A robot's track hub turns in two ball bearings, 35 × 55 × 10 mm. During assembly the hub is pushed in from outboard through the outer bearing, and the inner bearing is then pressed on from the other end. A piece between the bearings must take the pressing force, so that none crosses the balls.

- The facing sides of the bearings stand 40 mm apart.
- The inner rings are 42 mm across outside.
- The hub's seats are 35.01 mm; one of them passes right through this piece.
- The housing's bore round it is 50 mm and stands still, while this piece turns with the hub.
- Pressing force: up to 1.5 kN.
- Greased, sealed space.
- 80 a year.

Only the inner rings may be touched, so the piece is a plain tube that stays inside their 42 mm outside diameter. An outside of 39 mm keeps 1.5 mm away from the rings' edge and leaves 5.5 mm to the still housing.

The bore is 35.1 mm, so the 35.01 mm seat slides through with 0.09 mm of play. A 0.3 mm chamfer at the outboard end of the bore leads the hub in.

The ring section is π/4 × (39² − 35.1²) = 227 mm². At 1.5 kN it carries 6.6 MPa, so 6061 is ample and steel would only add weight. It is turned from tube, parted off and faced to 40 mm. The length matters most, since it sets where the inner bearing stops.

The model, in build123d:

```python
"""Bearing spacer. Backs the outer bearing's inner ring while the hub is pressed in, and stops the inner bearing."""

import math
from build123d import *

BEARING = (35, 42, 55, 10)
BEARING_SPAN = 50
BEARING_SPACER = (35.1, 39, BEARING_SPAN - BEARING[3])  # between the inner rings: bore, outside, length
ON_FLOOR = (Align.CENTER, Align.CENTER, Align.MIN)


def rims(piece, *sizes):
    """The round edges about z with these (diameter, z)."""
    found = [e for e in piece.edges().filter_by(GeomType.CIRCLE) if math.hypot(e.arc_center.X, e.arc_center.Y) < 1e-4]
    return [e for e in found if any(abs(2 * e.radius - d) < 1e-3 and abs(e.arc_center.Z - z) < 1e-3 for d, z in sizes)]


bore, outside, length = BEARING_SPACER
with BuildPart() as spacer:
    Cylinder(outside / 2, length, align=ON_FLOOR)
    Hole(bore / 2)
    chamfer(rims(spacer, (bore, length)), 0.3)

result = spacer.part
```
